Spray nozzles hang below a drone's motors on thin tubes, and these get knocked by crops and by people. The part between motor and tube must give way and spring back, yet keep the nozzle's fan pointing the right way.

The datum is the motor housing's underside. It has two M3 threads, 16 mm either side of the tube's axis, on a line across the arm. The tube is aluminium, 18 mm outside with a 1 mm wall. Its top lies 12 mm below the datum and has a notch, 6 mm wide and 6 mm deep, on the side toward the aircraft. A slot for the hose starts 60.5 mm down and must stay open. The nozzle's tip is 233 mm down.

Spray mix, sun and propeller wind reach it all day. Four per aircraft make 16,000 a year.

Giving way and springing back is a job for rubber, and EPDM bears sun and water-based sprays. One pressed piece does the work of bracket and spring.

A sleeve holds the top 46 mm of the tube and ends 58 mm down, 2.5 mm short of the hose's slot. It tapers from 24 to 22 mm outside, which leaves 2.8 mm of rubber at the tube's top and 2 mm at the mouth, and lets it leave the mould. Above the tube the bore narrows to 13 mm, which makes a stop for the tube's end. The bore is no tighter than the tube, so the tube must be glued in; dry, it would slip out.

A rib 5.8 mm wide inside the sleeve enters the tube's notch, so the nozzle can't turn. The flange is 4 mm thick. Its two holes are 5 mm wide, to take steel sleeves round the M3 screws; without them the screws would crush the rubber and work loose. Each sleeve is 4 mm long and has a lip under the screw's head, 7.6 mm wide and 0.6 mm thick, which pinches the rubber by its own thickness. The head alone is 5.5 mm wide, and the flange would pull off over it.

CAD program (CadQuery, mm):

```python
"""Rod mount. Rubber, so that the rod gives way when it is knocked. Its top is at z = 0, and -x points to the aircraft.
ROD_TOP, ROD_MOUNT_END and ROD_PAD_Z are heights from the arm's axis, which lies 18 above that top."""

import math
import cadquery as cq

BOTH = (1, -1)
FIT = 0.1  # play a side in moulded seats
COVER_H = 13
FIN_H = 5
ROD_D = 18
ROD_WALL = 1
ROD_TOP = -30
ROD_MOUNT_D, ROD_MOUNT_END, ROD_SCREW_Y, ROD_FLANGE_T = 22, -76, 16, 4
ROD_SLEEVE_D = 5
ROD_NOTCH = 6  # wide and deep, in each end of the rod; it clocks the rod in its mount and the nozzle on the rod
ROD_PAD_D, ROD_PAD_Z = 9, -35


def tan(angle):
    return math.tan(math.radians(angle))


def peg(at, way, d, length, draft):
    """A pin or boss that narrows along its way."""
    return cq.Workplane(obj=cq.Solid.makeCone(d / 2, d / 2 - length * tan(draft), length, cq.Vector(*at), cq.Vector(*way)))


ROD_HOLES = [(0, s * ROD_SCREW_Y) for s in BOTH]


def rod_key(z):
    """The rib that enters the notch in the top end of the rod, from that end."""
    half = ROD_NOTCH / 2 - FIT
    return cq.Workplane("XY", origin=(-ROD_D / 2 - 0.5, 0, z - half)).box(
        ROD_WALL + 1, 2 * half, half, centered=(False, True, False)
    )


top = -COVER_H - FIN_H
length = top - ROD_MOUNT_END

mount = (
    cq.Workplane("XY")
    .slot2D(2 * ROD_SCREW_Y + 11, 11, 90)
    .extrude(-ROD_FLANGE_T)
    .union(cq.Workplane("XY").circle(ROD_MOUNT_D / 2 + 2).extrude(-ROD_FLANGE_T))
    .union(peg((0, 0, 0), (0, 0, -1), ROD_MOUNT_D + 2, length, 1))
)
for s in BOTH:
    mount = mount.union(peg((0, s * (ROD_MOUNT_D / 2 + 1), ROD_PAD_Z - top), (0, -s, 0), ROD_PAD_D, 2, -20))

rod = cq.Workplane("XY", origin=(0, 0, -length)).circle(ROD_D / 2).extrude(ROD_TOP - ROD_MOUNT_END)
bore = cq.Workplane("XY").circle((ROD_D - 5) / 2).extrude(-length)
sleeves = cq.Workplane("XY").pushPoints(ROD_HOLES).circle(ROD_SLEEVE_D / 2).extrude(-ROD_FLANGE_T)

result = mount.cut(rod).cut(bore).union(rod_key(ROD_TOP - top)).cut(sleeves)
```
